This rocking frame presses a rubber roller onto passing plates. Datum: its pivot axis, midway between two walls 100 mm apart; "ahead" is towards the roller, "left" and "right" are as seen from the roller.

- Pivot: fixed 6 mm shaft, running in flanged bushes 8 mm outside with 1 mm flanges.
- Roller: 24 mm across, 82 mm long with shims, on a 6 x 96 mm axle, 68 mm ahead at pivot height. It must come out downwards with the pivot left in place.
- Two springs, 10.2 mm outside, push down 42 mm ahead, 35 mm each side of the middle.
- Lifting cam: a 24 mm bearing, 36 mm behind, 25.5 to 31.5 mm left of the middle. Its underside is 7 mm above the axis and moves 2 mm down.
- Another cam sweeps a 15.5 mm radius, centred 18 mm ahead and 18 mm up, from 7 mm left to 13 mm right.
- Plates pass 11 mm below the axis.
- Loads: 60 N at the roller, 100 N at the cam.
- Ethanol wipes. 80 a year.

The second cam dips into the frame's height, so the yoke has to be open in the middle. I mill it from 14 mm thick 6061 aluminium, anodised. The top is then 7 mm above the axis, where the lifting cam wants it.

Behind the crossbar the left arm is 24.8 mm wide, and it runs back 42 mm past the pivot as a tail under the cam. The right arm is only 7.65 mm wide. A crossbar from 33 to 51 mm ahead joins them and holds two 5 mm deep spring pockets. Its inside corners have a 5.5 mm radius for the cutter. The yoke is 97.6 mm wide, which leaves 1.2 mm a side for the bush flanges.

The axle lies in 6.04 mm slots open at the bottom, held by an M3 set screw in each nose, so the roller drops out when they are eased.

The cam's 100 N at 36 mm gives under 6 MPa beside the pivot bore. Clearance is tighter: when the cam lifts the roller, the tail's end dips to 1.6 mm above the plates.

The model, in build123d:

```python
"""Roller yoke."""

from build123d import *

UP = (0, 0, 1)
FRONT = (0, 1, 0)
RIGHT = (1, 0, 0)
LEFT = (-1, 0, 0)
BELOW = (Align.CENTER, Align.CENTER, Align.MAX)
CUT = Mode.SUBTRACT


def grid(us, vs):
    return [(u, v) for u in us for v in vs]


def pair(half, middle=0):
    return middle - half, middle + half


PIVOT_X = -44
ROLLER_X = 24
AXLE_D = 6
YOKE_T, YOKE_Y, ARM_Y, TAIL_Y, YOKE_EDGE, AXLE_SLOT, SPRINGS, SPRING_SEAT = 14, 48.8, 41.15, 24, 9, 6.04, grid([-2], pair(35)), 5
CAM_X = -80


def at(point, way=UP, x=None):
    """A place whose z points along way."""
    return Plane(point, x_dir=x or (FRONT if way in (LEFT, RIGHT) else RIGHT), z_dir=way).location


def on_x(x, points):
    return [(x, y, z) for y, z in points]


def on_z(z, points, about=(0, 0)):
    return [(x + about[0], y + about[1], z) for x, y in points]


def block(xs, ys, zs, mode=Mode.ADD):
    with Locations((min(xs), min(ys), min(zs))):
        Box(abs(xs[1] - xs[0]), abs(ys[1] - ys[0]), abs(zs[1] - zs[0]), align=Align.MIN, mode=mode)


def drill(points, way, d, depth, sink=0):
    """Holes into a face that looks along way."""
    with Locations(*[at(p, way) for p in points]):
        Cylinder(d / 2, depth, align=BELOW, mode=CUT)
        if sink:
            Cone(d / 2, sink / 2, (sink - d) / 2, align=BELOW, mode=CUT)


reach, bar = ROLLER_X - PIVOT_X, pair(YOKE_EDGE, SPRINGS[0][0] - PIVOT_X)
tail, nose = CAM_X - PIVOT_X - 6, reach + YOKE_EDGE
with BuildPart() as yoke:
    with BuildSketch() as plan:
        Polygon((tail, -YOKE_Y), (nose, -YOKE_Y), (nose, -ARM_Y), (bar[1], -ARM_Y), (bar[1], ARM_Y), (nose, ARM_Y), (nose, YOKE_Y),
                (-YOKE_EDGE, YOKE_Y), (-YOKE_EDGE, ARM_Y), (bar[0], ARM_Y), (bar[0], -TAIL_Y), (tail, -TAIL_Y), align=None)
        fillet(plan.vertices().filter_by_position(Axis.X, *bar), 5.5)
    extrude(amount=YOKE_T / 2, both=True)
    drill(on_z(YOKE_T / 2, SPRINGS, (-PIVOT_X, 0)), UP, 10.7, SPRING_SEAT)
    drill([(0, YOKE_Y, 0)], FRONT, 8, 2 * YOKE_Y)
    block(pair(AXLE_SLOT / 2, reach), pair(YOKE_Y), (-YOKE_T / 2, AXLE_D / 2), CUT)
    drill(on_x(nose, grid(pair((YOKE_Y + ARM_Y) / 2), [0])), RIGHT, 3, YOKE_EDGE)

result = yoke.part
```
